The body of a 48 mm road wheel for an indoor model car joins a hollow rubber tyre, a metal hub and a decorative outer face; heights run outward from the tyre's inner side, z = 0. The tyre is 19 mm wide with side walls 2.4 thick and a 36.2 mm bore that is stretched on; the hub's knurled 6 mm shank, 7 long, is pressed in from z = 3.2 behind a 10 mm collar, whose set screw at z = 0.7 must be reached radially by a 1.5 mm hexagon key before the tyre goes on; and the face brings a flat middle, 16 mm across, that lies on the drum at z = 15, a D-shaped peg on it (4.5 mm, 4.0 over the flat, ending at z = 12.4 with up to 0.5 of moulding scar), a 34.2 mm skirt from z = 15.5 and a lip that rests at z = 17.6. It carries 28 N and 0.12 N m, should look black from outside, and is needed 6,000 times a year.

Black ABS, injection moulded, gives the colour without paint and grips a knurl that is pressed in warm.

The barrel is 37 mm outside, so the tyre stretches by about 2% and holds itself. Two beads, 1.2 mm high, stand just inside the tyre's side walls and keep them from sliding inward. They are undercuts, so two slides form the barrel's outside.

A 1.5 mm web near the outer end ties barrel to boss, and five 1 mm ribs stiffen it on the hidden side, where the core forms them with 1° of draft. The boss has a 5.92 mm bore, 0.08 under the knurl, and about 1.5 mm of wall.

The peg's socket is 3.2 mm deep against a 2.6 mm peg, which leaves room for the scar. Its flat sets the face's angle.

A 3.2 mm wide notch in the barrel's inner edge lets the key reach the set screw midway between two ribs. It ends at z = 2.3, under the tyre's wall, so it is hidden afterwards.

CAD program (CadQuery, mm):

```python
"""Wheel drum."""

from math import cos, radians, sin, tan
import cadquery as cq

LEAD_IN = 0.3
BRACKET_X = 47.5  # the motor bracket's inner face, from the middle of the chassis
BOX_L = 19
BUSH_L = 6
BUSH_OUT = 2.3
WASHER_T = 0.2
CLIP_T = 0.6
WASHER_PLAY = 0.1
BUSH_Z = BOX_L + BUSH_OUT - BUSH_L
WASHER_Z = BUSH_Z + BUSH_L + WASHER_PLAY
WHEEL_X = 52.5
TYRE_W = 19
RIM_D = 37
TYRE_WALL = 2.4
BARREL_WALL, BARREL_FROM, LIP_T = 1.3, 0.3, 1.4
WEB_Z, WEB_T, BEAD_H, BEAD_W, DRUM_FILLET = 13.5, 1.5, 1.2, 1.2, 0.5
HUB_D = 10
HUB_COLLAR_L = 5
KNURL_D, KNURL_L, KNURL_BITE, KNURL_ROOM = 6, 7, 0.08, 0.3  # the hub's knurled shank is pressed warm into the drum's boss
BOSS_D, BOSS_FLAT, RIB_RAMP = 9, 0.5, 2
NOTCH_W, NOTCH_FLARE = 3.2, 5  # for the set screw's key, in the barrel's edge under the tyre
PEG_D = 4.5
PEG_FLAT = 4
PEG_L = 2.6
PEG_PLAY = 0.2
GATE_ROOM = 0.6  # under the peg's end, for the gate's vestige of 0.5 at most
SPOKES, RIB_T, RIB_FROM, DRAFT = 5, 1, 1, 1
SKIRT_Z = 15.5
FACE_Z = WEB_Z + WEB_T
SET_SCREW_ANGLE = 180 / SPOKES  # midway between two ribs
MOTOR_X = BRACKET_X - BOX_L
TYRE_Z = WHEEL_X - MOTOR_X
BOSS_Z = WASHER_Z + WASHER_T + CLIP_T + HUB_COLLAR_L - TYRE_Z  # in the wheel, where the hub's collar meets the drum
SET_SCREW_Z = BOSS_Z - HUB_COLLAR_L / 2


def polar(radius, angle):
    return radius * cos(radians(angle)), radius * sin(radians(angle))


def slope(angle):
    return tan(radians(angle))


def ring(radius, low, high):
    """Picks the round edges of one radius between two heights."""
    return lambda e: (
        e.geomType() == "CIRCLE"
        and abs(e.radius() - radius) < 0.01
        and low - 0.01 < e.Center().z < high + 0.01
    )


def d_outline(diameter, over_flat):
    """A circle with a flat on its +x side."""
    return (
        cq.Sketch()
        .circle(diameter / 2)
        .push([(over_flat, 0)])
        .rect(diameter, diameter, mode="s")
        .reset()
    )


def key_notch():
    """What the notch takes out of the barrel, in line with the set screw."""
    r, depth = NOTCH_W / 2, SET_SCREW_Z - BARREL_FROM
    x, y = polar(r, NOTCH_FLARE)
    mouth = x + (y + depth) * slope(NOTCH_FLARE)
    return (
        cq.Workplane("YZ")
        .workplane(offset=RIM_D / 2 - 2 * BARREL_WALL)
        .moveTo(-x, SET_SCREW_Z + y)
        .lineTo(-mouth, BARREL_FROM)
        .lineTo(mouth, BARREL_FROM)
        .lineTo(x, SET_SCREW_Z + y)
        .threePointArc((0, SET_SCREW_Z + r), (-x, SET_SCREW_Z + y))
        .close()
        .extrude(3 * BARREL_WALL)
        .rotate((0, 0, 0), (0, 0, 1), SET_SCREW_ANGLE)
    )


outside, inside, top = RIM_D / 2, RIM_D / 2 - BARREL_WALL, TYRE_W - LIP_T
boss_root, barrel_root = BOSS_D / 2, inside - (RIB_FROM - BARREL_FROM) * slope(DRAFT)
seat, floor, ramp = (KNURL_D - KNURL_BITE) / 2, BOSS_Z + KNURL_L + KNURL_ROOM, HUB_D / 2 + BOSS_FLAT

# between the ribs
mouths = (
    cq.Sketch()
    .circle(barrel_root)
    .circle(boss_root, mode="s")
    .parray(outside / 2, 0, 360, SPOKES)
    .rect(outside, RIB_T, mode="s")
    .reset()
    .vertices()
    .fillet(1.5 * DRUM_FILLET)
    .reset()
)
pockets = (
    cq.Workplane("XY", origin=(0, 0, RIB_FROM))
    .placeSketch(mouths)
    .extrude(WEB_Z - RIB_FROM, taper=DRAFT)
    .faces(">Z")
    .edges()
    .fillet(DRUM_FILLET)
)

beads = []
for z, way in ((TYRE_WALL, 1), (TYRE_W - TYRE_WALL, -1)):  # beads that the tyre's walls lie against
    bead = [
        (outside, z), (outside + BEAD_H, z + way * LEAD_IN / 2),
        (outside + BEAD_H, z + way * (BEAD_W - LEAD_IN / 2)), (outside, z + way * BEAD_W)]
    beads += bead[::way]

drum = (
    cq.Workplane("XZ")
    .polyline([
        (0, floor), (seat, floor), (seat, BOSS_Z + LEAD_IN), (seat + LEAD_IN, BOSS_Z), (ramp, BOSS_Z), (ramp + RIB_RAMP, RIB_FROM), (barrel_root, RIB_FROM),
        (inside, BARREL_FROM), (outside, BARREL_FROM), *beads, (outside, top), (inside + LEAD_IN, top),
        (inside, top - LEAD_IN), (inside, SKIRT_Z), (inside - LEAD_IN, FACE_Z), (0, FACE_Z)])
    .close()
    .revolve(360, (0, 0, 0), (0, 1, 0))
    .edges().filter(ring(outside, TYRE_WALL, TYRE_W - TYRE_WALL)).fillet(LEAD_IN)
    .edges().filter(ring(inside - LEAD_IN, FACE_Z, FACE_Z)).fillet(DRUM_FILLET)
    .edges().filter(ring(seat, floor, floor)).fillet(DRUM_FILLET)
)
socket = (
    cq.Workplane("XY", origin=(0, 0, FACE_Z))
    .placeSketch(d_outline(PEG_D + PEG_PLAY, PEG_FLAT + PEG_PLAY))
    .extrude(-PEG_L - GATE_ROOM, taper=DRAFT / 2)
)

result = drum.cut(pockets).cut(key_notch()).cut(socket)
```
